Fifty times a year, a load lock chamber for ultra-high vacuum needs a shell that joins its ports and stands 1 bar from outside, 230 Nm of bending at its gate-valve end and baking at 150 °C. Along its axis, from the point where the pump, lid and window axes cross it, the valve end butts on a seal ring of 155 mm bore at −115.5 mm, inside a 158.2 mm socket that reaches back to −103 mm; the other end takes a disc of 154.8 mm, 10 mm thick, flush at +120 mm. Tubes of 101.6 x 2 mm (below), 76.2 x 3 mm (above) and 63.5 x 1.6 mm (front) stand at 0, coped to a 159 mm cylinder with flats 78 mm from the axis, and a square-ended 25 x 1.5 mm tube stands on the front at +90 mm, its end also 78 mm from the axis.

The copes call for a 159 mm outside, which is a stock tube. I take a 3 mm wall in 304L. As a plain tube it collapses only at about 30 bar; the wall is there for the cuts made into it.

At the valve end the outside is turned to 158 mm over 13 mm. That makes the drawn tube true for its socket, and the end bottoms 0.5 mm before the shoulder can touch. Bending there is 230,000/46,700 = 5 MPa. At the other end a 155 mm seat, 10 mm deep, gives the disc a shoulder and leaves 2 mm of wall, with a 0.5 mm lead-in.

The four side openings are milled to the bores of their tubes, so no lip stands inside. Round each one a spot face, 78 mm from the axis, locates the tube. It is 0.4 mm wider than the drawn tubes and 0.2 mm wider than the small one. The wall opposite the window stays plain.

CAD program (CadQuery, mm):

```python
"""Body tube."""

import cadquery as cq

STOCK_PLAY = 0.4  # round a tube as drawn
TURNED_PLAY = 0.2  # round a turned piece


class Tube:
    def __init__(self, d, wall, play=STOCK_PLAY):
        self.d = d
        self.wall = wall
        self.play = play


BODY = Tube(159, 3)
BOTTOM = Tube(101.6, 2)  # 4 inch tube, wall
TOP = Tube(76.2, 3)  # 3 inch tube, flush with its flange's bore
FRONT = Tube(63.5, 1.6)  # 2 1/2 inch tube, wall
VENT = Tube(25, 1.5, TURNED_PLAY)  # turned in one with its flange
SKIM = 0.5  # the body's end is turned true for the main flange's socket
SPIGOT = Tube(BODY.d - 2 * SKIM, BODY.wall - SKIM, TURNED_PLAY)
NECK_SEAT = BODY.d / 2 - BODY.wall / 2  # from the body's axis to the spot faces that pilot the side necks
EDGE = 0.5  # chamfer on the rim at the end plate, and lead-in of the plate's seat
MAIN_REACH = 125
VENT_X = 90
BODY_END = 120


class CF:
    def __init__(self, thick, socket):
        self.thick = thick
        self.socket = socket


CF160 = CF(thick=22, socket=12.5)
PLATE_THICK = 10  # bears a hand on the far end of the transfer rod
PLATE_SEAT = 155


def tube_end(reach, flange):
    """Where a tube bottoms in the socket of a flange whose face stands at reach."""
    return reach - flange.thick + flange.socket


BODY_START = -tube_end(MAIN_REACH, CF160)
SPIGOT_LENGTH = CF160.socket + SKIM  # the tube's end bottoms before its shoulder
# tube, x, way
BOTTOM_NECK = (BOTTOM, 0, (0, 0, -1))
TOP_NECK = (TOP, 0, (0, 0, 1))
FRONT_NECK = (FRONT, 0, (0, -1, 0))
VENT_NECK = (VENT, VENT_X, (0, -1, 0))


def bore_d(tube):
    return tube.d - 2 * tube.wall


def socket_d(tube):
    return tube.d + tube.play


start = cq.Workplane("YZ", origin=(BODY_START, 0, 0))
end = cq.Workplane("YZ", origin=(BODY_END, 0, 0))

spigot = start.circle(BODY.d / 2).circle(SPIGOT.d / 2).extrude(SPIGOT_LENGTH)
plate_seat = end.circle(PLATE_SEAT / 2).extrude(-PLATE_THICK)  # end plate's seat

# the far wall is plain
body = (
    start.circle(BODY.d / 2)
    .circle(bore_d(BODY) / 2)
    .extrude(BODY_END - BODY_START)
    .cut(spigot)
    .cut(plate_seat)
    .faces(">X")
    .edges()
    .chamfer(EDGE)
)

for tube, x, way in (BOTTOM_NECK, TOP_NECK, FRONT_NECK, VENT_NECK):
    across = cq.Workplane(cq.Plane(origin=(x, 0, 0), normal=way))
    opening = across.circle(bore_d(tube) / 2).extrude(BODY.d)  # flush with the neck's bore
    spot_face = across.workplane(offset=NECK_SEAT).circle(socket_d(tube) / 2).extrude(BODY.d)
    body = body.cut(opening).cut(spot_face)

result = body
```
